Holds the driven end of a lead screw in a slide's beam. Depths are from the beam's end face, on the screw's axis.
- Beam: 27 mm bore, with a 14 mm window up to its top at 19 mm and the corners between the two rounded to 5 mm; M4 threads in the end on 22 x 29 mm (across x up). The extrusion varies, and the screw must be lined up at assembly.
- Bearing pair: 19 mm outside, inner rings 10.2 mm outside, from 29 to 17 mm deep. An M22 x 1 ring, 6 mm long, clamps it from the motor's side, tightened to 7 N m.
- Coupling: 19 mm across, from 10.5 mm deep outward. Its clamp screw, 5.8 mm off the axis and 7.5 mm deep, is tightened from below before the head enters the beam.
- Motor block: rests 6 mm outside the beam and centres by a 26 mm bore.
- The carriage's nut carrier stops against this piece 31 mm deep.
- Thrust: 100 N both ways, 540 N in a stall.

The bearing seat and the motor block's centring must share one axis, so both belong to one piece. I mill it from 6061-T6 and cut the spigot, seat and thread in one setting.

A tongue 31 mm long fills the beam's bore and window with 0.6 mm of play. With 4.5 mm holes for the M4 screws, the head can shift until the screw runs true. The tongue's end is also the travel stop.

The bearings slide into a 19.01 mm seat against a shoulder 2 mm thick with a 16 mm opening, which clears the inner rings. At 7 N m the ring presses with about 7000 / (0.2 x 22) = 1590 N, and a stall adds up to 540 N, so the shoulder shears at up to 2130 / (π x 19 x 2) = 17.8 MPa; 6061-T6 yields in shear at about 160 MPa. The seat ends 0.5 mm short of the bearings, so the ring clamps them and not the head.

Beyond the thread a 22.4 mm chamber clears the coupling. A 5 mm hole underneath admits the key. The flange is 36 mm square and 6 mm thick, with a 25.98 mm spigot 3 mm long. A narrow slot runs along the tongue's top.

The model, in build123d:

```python
"""Bearing head. z = 0 lies on the beam's end; the tongue points to -z, and y is up."""

from build123d import *

PITCH = {1.6: 0.35, 2.5: 0.45, 3: 0.5, 4: 0.7, 5: 0.8, 6: 0.75, 16: 1, 22: 1}  # fine from M6 up
TAP_DRILL = {3: 2.5, 4: 3.3, 5: 4.2, 22: 21}
CLEARANCE = {3: 3.4, 4: 4.5, 16: 16.2}
LEAD_IN = 0.4  # chamfer on bores, spigots and shaft ends
FIT = 0.02  # taken off the diameter of a shaft that slides into an H7 bore
BEARING_FIT = 0.01
BLOCK_SCREW = (4, 25)
WINDOW = 14  # the opening along the beam's top
BORE = 27
THROAT_RADIUS = 5  # between bore and window
PORT_THREAD = BLOCK_SCREW[0]
PORT_PITCH = (22, 29)
BLOCK_BORE = 26  # centres the motor block on the head
FLANGE_SIZE, FLANGE_CORNER = 36, 1.5
HEAD_FLANGE, HEAD_TONGUE = 6, 31
TONGUE_PLAY = 0.6  # covers the extrusion's tolerance and lets the head be lined up
TOP_SLOT_WIDTH = 4
HEAD_SLOT_END = 0.5
TOP_SLOT_DEPTH = 5
SPIGOT_LENGTH, HEAD_CHAMBER = 3, 22.4  # the coupling turns in the chamber
HEAD_WALL, HEAD_OPENING = 2, 16  # the shoulder that the drive bearings' outer rings stop on
HUB_KEY_HOLE = 5  # in the tongue's underside, for the clamp hub's screw
DRIVE_BEARING = (6, 19, 6, 10.2)  # 726A, a pair ground to its preload, so nothing is set at assembly
RING_THREAD = 22
RING_LENGTH = 6
RING_REACH = 0.5
HUB_CLAMP = 6
HUB_SCREW_OFFSET = 5.8
PRELOAD_THREAD_LENGTH = 6.5
CORNERS = [(1, 1), (-1, 1), (-1, -1), (1, -1)]
PORTS = [(i * PORT_PITCH[0] / 2, j * PORT_PITCH[1] / 2) for i, j in CORNERS]
HEAD_TOP = HEAD_FLANGE + SPIGOT_LENGTH
HEAD_SEAT = DRIVE_BEARING[1] + BEARING_FIT
BEARING_BACK = HEAD_WALL - HEAD_TONGUE
BEARING_FRONT = BEARING_BACK + 2 * DRIVE_BEARING[2]
SEAT_MOUTH, RING_TOP = BEARING_FRONT - RING_REACH, BEARING_FRONT + RING_LENGTH
RING_THREAD_END = SEAT_MOUTH + 1.5 * PITCH[RING_THREAD]
HUB_AT = BEARING_FRONT + PRELOAD_THREAD_LENGTH
HUB_SCREW_AT = HUB_AT + HUB_CLAMP / 2
SPIGOT = BLOCK_BORE - FIT
UP = (Align.CENTER, Align.CENTER, Align.MIN)


def rims(part, d, z):
    """The circular edges of that diameter about the z axis, at height z."""
    return [e for e in part.edges().filter_by(GeomType.CIRCLE) if abs(2 * e.radius - d) < 1e-3 and (e.arc_center - Vector(0, 0, z)).length < 1e-3]


def keyhole(play, top):
    """The beam's bore and window, less the play: the tongue's section."""
    with BuildSketch() as section:
        Circle((BORE - play) / 2)
        Rectangle(WINDOW - play, top, align=(Align.CENTER, Align.MIN))
        fillet(section.vertices().filter_by(lambda v: 0 < v.Y < top - 1), THROAT_RADIUS)
    return section.sketch


def flange_outline():
    with BuildSketch() as outline:
        RectangleRounded(FLANGE_SIZE, FLANGE_SIZE, FLANGE_CORNER)
    return outline.sketch


def top_slot(z0, z1):
    """The round-ended slot in a tongue's top, between those ends."""
    with BuildPart() as slot:
        with BuildSketch(Plane.XZ.offset(-FLANGE_SIZE / 2)), Locations((0, (z0 + z1) / 2)):
            SlotOverall(z1 - z0, TOP_SLOT_WIDTH, rotation=90)
        extrude(amount=TOP_SLOT_DEPTH)
    return slot.part


with BuildPart() as head:
    extrude(keyhole(TONGUE_PLAY, FLANGE_SIZE / 2), amount=HEAD_TONGUE, dir=(0, 0, -1))
    chamfer(head.faces().sort_by(Axis.Z)[0].edges(), LEAD_IN)
    extrude(flange_outline(), amount=HEAD_FLANGE)
    Cylinder(SPIGOT / 2, HEAD_TOP, align=UP)
    bores = [(HEAD_CHAMBER, RING_TOP), (RING_THREAD, RING_THREAD_END), (TAP_DRILL[RING_THREAD], SEAT_MOUTH), (HEAD_SEAT, BEARING_BACK), (HEAD_OPENING, -HEAD_TONGUE)]
    with Locations((0, 0, HEAD_TOP)):
        for d, floor in bores:
            Hole(d / 2, HEAD_TOP - floor)
    chamfer(rims(head, SPIGOT, HEAD_TOP) + rims(head, HEAD_CHAMBER, HEAD_TOP) + rims(head, HEAD_SEAT, SEAT_MOUTH), LEAD_IN)
    with Locations(*PORTS):
        Hole(CLEARANCE[PORT_THREAD] / 2)
    add(top_slot(-HEAD_TONGUE - TOP_SLOT_WIDTH, HEAD_SLOT_END), mode=Mode.SUBTRACT)
    with BuildSketch(Plane.XZ), Locations((HUB_SCREW_OFFSET, HUB_SCREW_AT)):
        Circle(HUB_KEY_HOLE / 2)
    extrude(amount=BORE / 2, mode=Mode.SUBTRACT)

result = head.part
```
